This gear turns the hollow spindle of a desk lamp's arm, with 3 N m at peak and in both directions. Measured upward from the locknut that bears on its lower face, it meshes from 7 to 12 mm with a steel wheel of 40 teeth, module 1, whose parallel axis is 40 mm away, and it presses at 13 mm on a wave washer of 25.2 x 28.5 mm. The spindle is 20 mm thick up to a 25 mm step at 13 mm, with a flat 0.8 mm deep between 2.5 and 8 mm. In assembly the gear comes down from above into mesh with the other wheel, and the two must be set to a known angle; 1,000 are needed a year.

A centre distance of 40 mm and a mate of 40 teeth leave the same wheel here: 40 teeth, 40 mm pitch diameter, 1:1. The peak puts 3 N m / 20 mm = 150 N on a tooth. On 5 mm of width that is about 77 MPa in bending, which 42CrMo4 carries easily. The teeth are thinned by 0.05 mm for running play.

Bore and hub are turned in one chucking and the teeth hobbed on that bore, so they run true to the spindle. The locknut clamps the gear against the spindle's step, and an M3 set screw 4 mm above the locknut stands on the spindle's flat. A 30 mm hub below the teeth gives it thread. The screw lies in line with a tooth and so marks the angle. The teeth's lower ends are bevelled by 0.8 mm to find the mesh from above. Above them a 28 mm shoulder reaches the washer.

The part in build123d (millimetres):

```python
"""Spindle gear, upright, with its axis on z. The locknut bears on it at z = 29, so heights above the locknut are z - 29."""

import math
from build123d import *

LEAD_IN = 0.3
SLEW_ZS = (42.5, 67.5)
SPINDLE_END_D = 20
SPINDLE_SHOULDER_D = 28
MODULE, TEETH, BACKLASH, GEAR_Z, GEAR_W = 1, 40, 0.05, 36, 5
GEAR_HUB_D = 30
GEAR_HUB_Z = 29
GEAR_SET_Z = 33
TOOTH_LEAD = 0.8
WAVE_T = 0.5
GEAR_TOP = SLEW_ZS[0] - WAVE_T
UP = (Align.CENTER, Align.CENTER, Align.MIN)


def polar(r, angles, about=(0, 0)):
    return [(about[0] + r * math.cos(math.radians(a)), about[1] + r * math.sin(math.radians(a))) for a in angles]


def level(z):
    return Plane.XY.offset(z)


def outline(corners, plane=Plane.XY):
    """A closed sketch through the corners, each rounded by its own radius."""
    turns = []
    for before, corner, after in zip(corners[-1:] + corners[:-1], corners, corners[1:] + corners[:1]):
        at, radius = Vector(corner[:2]), corner[2] if len(corner) > 2 else 0
        back, on = (Vector(before[:2]) - at).normalized(), (Vector(after[:2]) - at).normalized()
        half = math.radians(back.get_angle(on)) / 2
        reach = radius / math.tan(half)
        middle = at + (back + on).normalized() * (radius / math.sin(half) - radius) if radius else None
        turns.append((at + back * reach, middle, at + on * reach))
    with BuildSketch(plane) as sketch:
        with BuildLine():
            for (start, middle, end), following in zip(turns, turns[1:] + turns[:1]):
                if middle is not None:
                    ThreePointArc(start, middle, end)
                if (following[0] - end).length > 1e-6:
                    Line(end, following[0])
        make_face()
    return sketch.sketch


def section(corners):
    """Half the section of a round piece, as (radius, z)."""
    return outline(corners, Plane.XZ)


def gear_teeth(z):
    """An involute wheel of 20 degrees, with a tooth on the x axis."""
    pitch_r = MODULE * TEETH / 2
    base, root, tip = pitch_r * math.cos(math.radians(20)), pitch_r - 1.25 * MODULE, pitch_r + MODULE
    involute = lambda r: math.tan(roll := math.acos(min(base / r, 1))) - roll
    half = lambda r: math.degrees((math.pi * MODULE / 2 - BACKLASH) / (2 * pitch_r) + involute(pitch_r) - involute(r))
    with BuildSketch(level(z)) as sketch:
        with BuildLine():
            for a in (360 * k / TEETH for k in range(TEETH)):
                rise, fall = ([polar(r, [a + way * half(r)])[0] for r in (root, pitch_r, tip)] for way in (-1, 1))
                ThreePointArc(*rise)
                Line(rise[2], fall[2])
                ThreePointArc(*fall[::-1])
                Line(fall[0], polar(root, [a + 360 / TEETH - half(root)])[0])
        make_face()
    return sketch.sketch


def tooth_lead(z, way):
    """The bevel that leads the teeth into mesh, on their end face at z; they lie that way from it."""
    tip = MODULE * (TEETH + 2) / 2
    with BuildPart() as bevel:
        revolve(section([(tip - TOOTH_LEAD, z), (tip + TOOTH_LEAD, z), (tip + TOOTH_LEAD, z + way * 2 * TOOTH_LEAD)]))
    return bevel.part


with BuildPart() as gear:
    extrude(gear_teeth(GEAR_Z), GEAR_W, dir=(0, 0, 1))
    add(tooth_lead(GEAR_Z, 1), mode=Mode.SUBTRACT)
    with Locations((0, 0, GEAR_HUB_Z)):
        Cylinder(GEAR_HUB_D / 2, GEAR_Z - GEAR_HUB_Z, align=UP)
        Cylinder(SPINDLE_SHOULDER_D / 2, GEAR_TOP - GEAR_HUB_Z, align=UP)
    Hole(SPINDLE_END_D / 2)
    chamfer([e for e in gear.edges().filter_by(GeomType.CIRCLE) if e.is_closed and abs(e.radius - SPINDLE_END_D / 2) < 0.01], LEAD_IN)
    with Locations((0, 0, GEAR_SET_Z)):
        Cylinder(3 / 2, GEAR_HUB_D, rotation=(0, -90, 0), align=UP, mode=Mode.SUBTRACT)

result = gear.part
```
